The spray head of a kitchen hand sprayer sits forward of its valve body and tilted 55 degrees from the grip's line, and this part carries it and its water, at 8.6 bar and 82 °C. From the body's top face, where a 15.1 mm socket goes 8 mm down, the part rises on the socket's axis and ends 67.2 mm up and 24.6 mm to the side, pointing along the tilt; there the head screws on with an M15x1 hole 14 mm deep and is tightened on its floor. A yank can put 100 N on the head at 82 mm from the body's face, and the 3,000 a year are in full view.

A bent tube gives the tilt and the waterway in one piece: drawn brass, 15 mm outside with a 2 mm wall. The head has to be screwed on, so only that end is threaded. The other is silver brazed into the body, which fixes the tilt's direction without a thread having to stop at the right angle. Brazing comes before plating.

Brazing softens the tube, so I check it there: 100 N × 82 mm on a modulus of 235 mm³ is 35 MPa.

The bend radius is 25 mm. The two straight lines meet 30 mm short of the threaded end, and the bend uses 13 mm of that, which leaves 17 mm straight for 14 mm of thread. A radius of two diameters, 30 mm, would leave only 0.4 mm beyond the thread.

The model, in CadQuery:

```python
"""Neck. The body's top face is at z = 37, the socket's axis is the z axis, and the tilt is toward +x."""

from math import cos, radians, sin, tan
import cadquery as cq

TUBE_D = 15
TUBE_WALL = 2
TUBE_IN = 8
BODY_Z = (-14, 37)
NECK_CORNER = 87
NECK_ANGLE = 55
NECK_R = 25
HEAD_L = 42
NECK_END = -12


def step(point, length, angle):
    """The point that lies length further on, at angle from +z toward +x."""
    return point[0] + length * sin(radians(angle)), point[1] + length * cos(radians(angle))


corner = (0, NECK_CORNER)
start = (0, BODY_Z[1] - TUBE_IN)
setback = NECK_R * tan(radians(NECK_ANGLE / 2))  # from the corner to each end of the bend

path = (
    cq.Workplane("XZ")
    .moveTo(*start)
    .lineTo(0, NECK_CORNER - setback)
    .tangentArcPoint(step(corner, setback, NECK_ANGLE), relative=False)
    .lineTo(*step(corner, HEAD_L + NECK_END, NECK_ANGLE))
)

result = (
    cq.Workplane("XY", origin=(0, 0, start[1]))
    .circle(TUBE_D / 2)
    .circle(TUBE_D / 2 - TUBE_WALL)
    .sweep(path)
)
```
